A placement head parks and fetches its own nozzles at a small station beside the conveyor, and this part holds them. Ten spares and two free places are wanted, in rows of four at the head's 21 mm pitch. A nozzle has a disc 14 mm in diameter and 2 mm thick; below it the body is up to 6 mm across and 10 mm long. A thin keyhole plate of the same outline lies on top. The head enters a nozzle at the wide end, slides it 7 mm in Y, then lifts off. Parked nozzles mustn't creep back when the machine shakes. Two posts, 19 mm across with M6 threads, stand 50 mm either side of the middle in X. 1,200 are built each year.

Twelve places make three rows of four. I mill them into a 6061 plate, 116 × 90 × 12 mm, with the rows 26 mm apart.

Each place is cut from above in three steps:

- A slot 7.5 mm wide goes right through, for the nozzle's body.
- A pocket 15 mm wide and 2.5 mm deep lets the 2 mm disc slide under the keyhole plate with 0.5 mm of play.
- At the parking end a round seat, 14.5 mm across, goes 0.6 mm deeper. The disc drops into it and can't creep back until the head lifts it.

The slots and pockets run 7 mm between centres, the head's sliding move. That makes a pocket 22 mm long, which leaves 4 mm of wall between rows and 6 mm between neighbours in a row.

Two 6.6 mm holes, 100 mm apart, take the screws into the posts, outside the last pockets.

The part in CadQuery (millimetres):

```python
"""Nozzle changer. Spare nozzles hang by their discs, at the head's pitch, each in a shallow seat at the narrow end of its keyhole."""

import cadquery as cq

SLOT_PITCH = 21
CLEAR = {2.5: 2.9, 3: 3.4, 4: 4.5, 5: 5.5, 6: 6.6, 8: 9, 10: 11, 12: 13.5}

NESTS = [((i - 1.5) * SLOT_PITCH, y) for y in (-26, 0, 26) for i in range(4)]
NEST_SLIDE = 7
NEST_DEPTH = 2.5
NEST_SEAT = 0.6


def nest_slots(z, width):
    return cq.Workplane("XY", origin=(0, 0, z)).pushPoints(NESTS).slot2D(NEST_SLIDE + width, width, 90)


seats = (
    cq.Workplane("XY", origin=(0, 0, 12 - NEST_DEPTH))
    .pushPoints([(x, y + NEST_SLIDE / 2) for x, y in NESTS])
    .circle(14.5 / 2)
    .extrude(-NEST_SEAT)
)

changer = (
    cq.Workplane("XY")
    .box(116, 90, 12, centered=(True, True, False))
    .edges("|Z")
    .fillet(5)
    .cut(nest_slots(0, 7.5).extrude(12))
    .cut(nest_slots(12 - NEST_DEPTH, 15).extrude(NEST_DEPTH))
    .cut(seats)
    .cut(cq.Workplane("XY").pushPoints([(x, 0) for x in (-50, 50)]).circle(CLEAR[6] / 2).extrude(12))
)

result = changer
```
